When a robot loses its position, a fitter turns each axis back to zero by eye. He needs a pair of marks on every axis, one on each side of the joint, whose lines line up at zero.

- One part for all seven axes, so 14 a robot and 4,200 a year.
- The tightest place is the rim of the tool flange: 160 mm across and 17 mm high, with 1 mm chamfers. The line runs along the axis there. Its partner sits on the rim of the reducer's case, 176 mm across: 8 mm further out, with 8 mm along the axis between the ends of the two lines.
- The marks go on after the axes have been set, onto painted or bare metal, with no holes in the parts below.
- They must read to about 0.15 degrees at that rim, and stay legible under oil, wiping and solvent.

The smallest rim sets the size. A plate 12 x 8 mm fits its 17 mm height with room at both chamfers. Across its 8 mm, the flat back stands off the 80 mm radius by only 0.1 mm, which the adhesive fills, so there is no need for a curved version.

The line is 10 mm long and 0.2 mm wide. At 80 mm radius its width equals 0.2 / 80 = 2.5 mrad, or 0.14 degrees. On the larger joints it reads finer.

That holds only for an eye that looks straight at the axis. The case's line lies 8 mm further out than the flange's, so a sight 1.4 degrees off shifts them by a whole line width (8 x tan 1.4° = 0.2 mm), and one 3 degrees off by 0.4 mm, which is 0.3 degrees at the rim. So the fitter lays a small square bar along the case's line, reaching out over the flange's, and sights down its side, both when he sticks the marks on and when he reads them.

It is engraved 0.3 mm deep in a plate 1 mm thick. Ink would go with the first solvent; a groove stays, and dirt in it only makes it darker. The line stops 1 mm short of each end.

Stainless 304 needs no coating. One laser engraves the line and cuts the outline, with 1 mm corners, so line and edge stay true to each other. Adhesive holds it, and the fitter can shift it until it sets.

CAD program (build123d, mm):

```python
"""Zero mark."""

from build123d import *

CUT = Mode.SUBTRACT
MARK, TICK = (12, 8, 1), (10, 0.2, 0.3)


def figure(corners):
    """A polygon; a corner (u, v, radius) is rounded."""
    with BuildSketch() as sketch:
        turn = sum(a[0] * b[1] - b[0] * a[1] for a, b in zip(corners, [*corners[1:], corners[0]]))
        Polygon(*[c[:2] for c in corners][::1 if turn > 0 else -1], align=None)
        for u, v, radius in (c for c in corners if len(c) == 3):
            fillet(sketch.vertices().sort_by_distance((u, v))[0], radius)
    return sketch.sketch


def oblong(length, width, radius=0, middle=(0, 0)):
    corners = [(middle[0] + u * length / 2, middle[1] + v * width / 2) for u, v in ((-1, -1), (1, -1), (1, 1), (-1, 1))]
    return figure([(*c, radius) for c in corners] if radius else corners)


def prism(sketch, plane, start, end, taper=0, mode=Mode.ADD):
    """Extrudes a sketch between two heights above a plane."""
    return extrude(plane.offset(start) * sketch, abs(end - start), plane.z_dir * (1 if end > start else -1), taper=taper, mode=mode)


with BuildPart() as plate:
    prism(oblong(*MARK[:2], 1), Plane.XY, 0, MARK[2])
    prism(oblong(*TICK[:2]), Plane.XY, MARK[2] - TICK[2], MARK[2], mode=CUT)

result = plate.part
```
